This short upright shaft carries a double pulley between two belts in a robot arm.

- Datum: the top face of the upper bearing, z = 0.
- Two 6001 bearings (12 mm bore, 8 mm wide) lie at z = 0 to -8 and -10 to -18, with a spacer between their inner rings. The inner rings' shoulders are 15.8 mm across.
- The pulley has a 10 mm bore from z = 1 to 20. Both toothed rims are one piece with it, so torque needn't pass through the shaft.
- The upper belt pulls with up to 400 N at z = 13. The lower one pulls the other way with 160 N at z = -1.
- Speed: 1,200 rpm, in both directions.
- A cover lies below, at z = -21.5.
- Neither bearings nor pulley may creep along the shaft.
- 1,000 a year.

The shaft works in bending, with the pulley overhung above both bearings. It is turned from C45, and both seats are ground.

The bearing journal is 12.01 mm, a light press for the turning inner rings. They go on from below against a 15 mm collar, 1 mm high, which touches only the inner ring. A circlip in an 11.5 mm groove locks them, and the shaft ends 1.2 mm above the cover.

The pulley seat is 10.03 mm, a press fit in the 10 mm bore. Its foot at z = 1 is the section to check: 400 N × 12 mm + 160 N × 2 mm = 5.1 N m, and over 98 mm³ that is 52 MPa. Even doubled for the sharp step, this is modest for C45.

The seat stops 0.5 mm below the pulley's top. An end plate on the M4 thread therefore presses on the pulley and not on the shaft.

The part in CadQuery (millimetres):

```python
"""Intermediate shaft. Heights here are 15 mm more than in the brief: the top face of the upper bearing is at z = 15."""

import math
import cadquery as cq

JOURNAL_PRESS = 0.01
PITCH = {2.5: 0.45, 3: 0.5, 4: 0.7, 5: 0.8, 10: 1.5}
DRILL_POINT = 140

SECOND_BELT_Z = (21.5, 35)  # the heights between which the pulley is toothed
IDLER_BEARING = (12, 28, 8)
IDLER_BEARING_Z = (-3, 7)
BLOCK_TOP = IDLER_BEARING_Z[1] + IDLER_BEARING[2]
IDLER_WEB_Z = BLOCK_TOP + 1
IDLER_BORE = 10
IDLER_JOURNAL, IDLER_PULLEY_SEAT = IDLER_BEARING[0] + JOURNAL_PRESS, IDLER_BORE + 0.03
IDLER_CLIP_GROOVE, IDLER_CLIP_GROOVE_W = 11.5, 1.1  # for a DIN 471 ring

BOTTOM = IDLER_BEARING_Z[0] - 2.3
TOP = SECOND_BELT_Z[1] - 0.5
EDGE = 0.3


def land(d, z0, z1):
    return cq.Workplane("XY", origin=(0, 0, z0)).circle(d / 2).extrude(z1 - z0)


journal = land(IDLER_JOURNAL, BOTTOM, BLOCK_TOP).faces("<Z").edges().chamfer(EDGE)
collar = land(IDLER_BEARING[0] + 3, BLOCK_TOP, IDLER_WEB_Z).faces("|Z").edges().chamfer(EDGE)
pulley_seat = land(IDLER_PULLEY_SEAT, IDLER_WEB_Z, TOP).faces(">Z").edges().chamfer(EDGE)

clip_groove = (
    cq.Workplane("XY", origin=(0, 0, IDLER_BEARING_Z[0] - IDLER_CLIP_GROOVE_W))
    .circle(IDLER_BEARING[1] / 2)
    .circle(IDLER_CLIP_GROOVE / 2)
    .extrude(IDLER_CLIP_GROOVE_W)
)

# End screw
d, depth = 4, 8
# Diameter and full depth of the drilled hole.
core, deep = d - PITCH[d], depth + 2 * PITCH[d]
point = core / 2 / math.tan(math.radians(DRILL_POINT / 2))
end_screw = (
    cq.Workplane("XZ", origin=(0, 0, TOP))
    .polyline([
        (0, -deep - point),
        (core / 2, -deep),
        (core / 2, -depth),
        (d / 2, -depth),
        (d / 2, 0),
        (0, 0),
    ])
    .close()
    .revolve(360, (0, 0), (0, 1))
)

shaft = journal.union(collar).union(pulley_seat).cut(clip_groove).cut(end_screw)

result = shaft
```
